This is the frame of a micro servo, between a top case, which carries the mounting, and a bottom cover. Heights are from the servo's bottom, x from the body's middle; all axes are vertical.

- Its seams lie at z = 3.1 and 10.2. It passes a 16.5 x 8.5 mm opening.
- Motor at x = 4.2: 4 mm across, 8 mm long, front face at z = 8.7, with a 1.8 mm nose 0.4 high.
- Potentiometer at x = -3.95: 6 mm across, 2.6 high, underside at z = 6.6. A 1.1 x 4.3 mm terminal block hangs under it at x = -4.7. It takes a 25 N push downwards.
- Gear pin at x = 0.2: 0.8 mm across, foot at z = 7.7. The lowest gear on it rests at z = 9.5.
- Wheels up to 6.83 mm across turn about the last two axes.
- The top case is hollow, 15.0 x 7.0 mm at the seam. The cover's lip is 15.68 x 7.68 mm, 0.6 high.
- A board 9.2 x 6.7 x 0.8 mm, centred at x = -2.7, has its underside at z = 3.1.
- 500,000 a year; no screws.

One moulding locates the lower ends of all three axes, so their spacing there comes from one tool. PA6 fills the 0.6 mm walls. It is edge-gated at the lower seam, at the motor's end.

A 0.6 mm deck stops the motor at z = 8.7, and a sleeve 3.5 mm long grips it with 0.04 mm of interference. The potentiometer presses into a pocket just as tight. Its 0.6 mm floor takes the push, which the glued pegs pass on to the top case, and a slot in that floor clocks the terminal block. The pin stands 1.8 mm deep in a blind seat, 0.02 mm tight, and a boss 0.2 mm high carries the lowest gear clear of the deck.

Four corner pegs press into the top case over their first 0.8 mm. Above that they leave a 0.06 mm gap for glue, and they are cut back round the wheels. Below, a rebate 0.7 mm deep takes the cover's lip and leaves 0.1 mm for glue. Ribs meet the board from above.

The model, in CadQuery:

```python
"""Middle case."""

import cadquery as cq

LENGTH, WIDTH, HEIGHT = 16.2, 8.2, 16.8
LOW_SEAM = 3.1
HIGH_SEAM = 10.2
WALL = 0.6
DRAFT = 0.5
CORNER_R, EDGE_R = 0.3, 0.2
LEAD_IN = 0.15
SEAM_TIGHT, TIGHT, SNUG = 0.08, 0.04, 0.02  # interference of the two seams; of the motor's and potentiometer's pockets; of the pin's seat
EAR_PITCH = 19.5
HOLE_TO_OUTPUT = 5.8
OUTPUT_X = HOLE_TO_OUTPUT - EAR_PITCH / 2
CENTRES = 4.15
MOTOR_CENTRES = 4.0
PIN_X = OUTPUT_X + CENTRES
MOTOR_X = PIN_X + MOTOR_CENTRES
INNER_L, INNER_W = LENGTH - 2 * WALL, WIDTH - 2 * WALL
GEAR_ROOM_D = 7.15
DECK = HIGH_SEAM - 0.9
RIM_H, RIM_START = 0.5, 2.5  # round the motor's end of the deck, where the wheels leave room
PEG, PEG_HEIGHTS = 1.4, (2.0, 3.4)  # at the motor's end and at the output's
PEG_LAND, GLUE_GAP = 0.8, 0.06  # a peg is tight up to its land, and leaves a gap for the glue above that
LIP_T, LIP_H = 0.3, 0.6
RIB_T, RIB_OUT, RIB_XS = 0.6, 0.5, (-6.0, -0.9)
SLEEVE_H = 3.5
CUP_REACH = 2.5
CORE_PIN_D, CORE_PIN_AT = 1.1, 2.9
END_PLAY = 0.1  # here the gap for glue above the cover's lip
THRUST_H = 0.2
FIRST_Z = DECK + THRUST_H
PIN_D = 0.8
PIN_Z = 7.7
PIN_BOSS_D = 2.0
MOTOR_D = 4
MOTOR_HOLE_D = 2.1
MOTOR_Z = DECK - WALL
POT_D = 6
POT_H = 2.6
POT_LEG_X = -4.7
POT_FOOT = (1.2, 4.4)  # the slot for the terminal block, which keys the body against turning
POT_SINK = 0.1  # under the deck, clear of the first gear
POT_Z = DECK - POT_SINK - POT_H
BOARD_T = 0.8
BOARD_Z = LOW_SEAM
ON_FLOOR = (True, True, False)
FROM_LEFT = (False, True, False)


def level(z, x=0):
    return cq.Workplane("XY", origin=(x, 0, z))


def rounded(length, width, radius):
    return cq.Sketch().rect(length, width).vertices().fillet(radius)


def bore(diameter, depth, lead_in=LEAD_IN):
    """A flat-bottomed hole that runs down from the origin, with a chamfer at its mouth."""
    return (
        cq.Workplane("XZ")
        .polyline([(0, 0), (0, -depth), (diameter / 2, -depth), (diameter / 2, -lead_in), (diameter / 2 + lead_in, 0)])
        .close()
        .revolve(360, (0, 0, 0), (0, 1, 0))
    )


def motor_room():
    # The hollow of the middle case, round the sensor's cup, the motor's sleeve and the ribs
    cup_z, sleeve_z = POT_Z - WALL, MOTOR_Z - SLEEVE_H
    cup_h = DECK - cup_z
    room = (
        level(LOW_SEAM)
        .rect(INNER_L, INNER_W)
        .extrude(MOTOR_Z - LOW_SEAM, taper=DRAFT)
        .edges(">Z")
        .chamfer(CORNER_R)
    )
    room = (
        room.cut(level(cup_z, OUTPUT_X).circle(POT_D / 2 + WALL).extrude(cup_h))
        .cut(level(cup_z, OUTPUT_X + CUP_REACH - LENGTH / 2).box(LENGTH / 2, WIDTH, cup_h, centered=FROM_LEFT))
        .cut(level(cup_z, PIN_X).circle(PIN_BOSS_D / 2).extrude(cup_h))
        .cut(level(cup_z, PIN_X).box(MOTOR_CENTRES - MOTOR_D / 2, WALL, cup_h, centered=FROM_LEFT))
    )
    room = room.cut(level(sleeve_z, MOTOR_X).circle(MOTOR_D / 2 + WALL).extrude(DECK - sleeve_z, taper=-DRAFT))
    room = room.union(
        bore(MOTOR_D - TIGHT, SLEEVE_H, 2 * LEAD_IN)
        .rotate((0, 0, 0), (1, 0, 0), 180)
        .translate((MOTOR_X, 0, sleeve_z))
    )
    room = room.union(
        level(cup_z)
        .pushPoints([(OUTPUT_X - CORE_PIN_AT, side * CORE_PIN_AT) for side in (-1, 1)])
        .circle(CORE_PIN_D / 2)
        .extrude(MOTOR_Z - cup_z)
    )
    # ribs that the board lies against
    room = room.cut(
        level(BOARD_Z + BOARD_T)
        .pushPoints([(x, side * INNER_W / 2) for x in RIB_XS for side in (-1, 1)])
        .rect(RIB_T, 2 * RIB_OUT)
        .extrude(DECK - BOARD_Z, taper=-DRAFT)
    )
    # rebate for the cover's lip, deeper than it by the gap that holds the glue
    return room.union(
        level(LOW_SEAM)
        .placeSketch(rounded(INNER_L + 2 * LIP_T, INNER_W + 2 * LIP_T, EDGE_R))
        .extrude(LIP_H + END_PLAY)
    )


def pegs_and_rim():
    # Four corner pegs press into the top case. Only their outer faces take glue, so that each peg stands between its glue and the teeth
    pegs = (
        level(HIGH_SEAM)
        .placeSketch(rounded(INNER_L + SEAM_TIGHT, INNER_W + SEAM_TIGHT, EDGE_R))
        .extrude(PEG_LAND, taper=DRAFT)
        .edges(">Z")
        .chamfer(GLUE_GAP)
    )
    for end, height in zip((1, -1), PEG_HEIGHTS):
        pegs = pegs.union(
            level(HIGH_SEAM, end * (INNER_L / 2 - GLUE_GAP - PEG))
            .placeSketch(rounded(2 * PEG, INNER_W - 2 * GLUE_GAP, EDGE_R))
            .extrude(height, taper=DRAFT)
            .edges(">Z")
            .chamfer(LEAD_IN)
        )
    rim_z = HIGH_SEAM + RIM_H
    pegs = (
        pegs.cut(level(rim_z).rect(LENGTH, INNER_W - 2 * PEG).extrude(HEIGHT))
        .cut(level(rim_z).rect(INNER_L - 2 * PEG, WIDTH).extrude(HEIGHT))
        .cut(
            level(rim_z)
            .pushPoints([(OUTPUT_X, 0), (-OUTPUT_X, 0)])
            .circle(GEAR_ROOM_D / 2 + LEAD_IN)
            .extrude(HEIGHT)
        )
    )
    return (
        pegs.cut(level(HIGH_SEAM, RIM_START - LENGTH).box(LENGTH, INNER_W - 2 * PEG, HEIGHT, centered=FROM_LEFT))
        .cut(level(HIGH_SEAM, PEG - INNER_L / 2).box(RIM_START + INNER_L / 2 - PEG, WIDTH, HEIGHT, centered=FROM_LEFT))
        .cut(level(HIGH_SEAM, OUTPUT_X).circle(GEAR_ROOM_D / 2 + LEAD_IN).extrude(HEIGHT))
    )


case = (
    level(LOW_SEAM)
    .placeSketch(rounded(LENGTH, WIDTH, CORNER_R))
    .extrude(HIGH_SEAM - LOW_SEAM, taper=DRAFT)
    .union(pegs_and_rim())
)
# The gear deck, sunk under the seam
case = (
    case.cut(level(DECK, OUTPUT_X).circle(POT_D / 2 + EDGE_R).extrude(HEIGHT - DECK))
    .cut(
        level(DECK, OUTPUT_X).box(
            INNER_L / 2 - WALL - OUTPUT_X, INNER_W - 2 * WALL, HEIGHT - DECK, centered=FROM_LEFT
        )
    )
    .cut(level(DECK, PIN_X).circle(GEAR_ROOM_D / 2).extrude(HEIGHT - DECK))
    .union(level(DECK, PIN_X).circle(PIN_BOSS_D / 2).extrude(THRUST_H))
    .cut(motor_room())
)
# Seats of sensor, pin and motor
case = (
    case.cut(bore(POT_D - TIGHT, POT_H + POT_SINK).translate((OUTPUT_X, 0, DECK)))
    .cut(level(POT_Z - WALL, POT_LEG_X).box(*POT_FOOT, WALL, centered=ON_FLOOR))
    .cut(bore(PIN_D - SNUG, FIRST_Z - PIN_Z).translate((PIN_X, 0, FIRST_Z)))
    .cut(level(MOTOR_Z, MOTOR_X).circle(MOTOR_HOLE_D / 2).extrude(WALL))
)

result = case
```
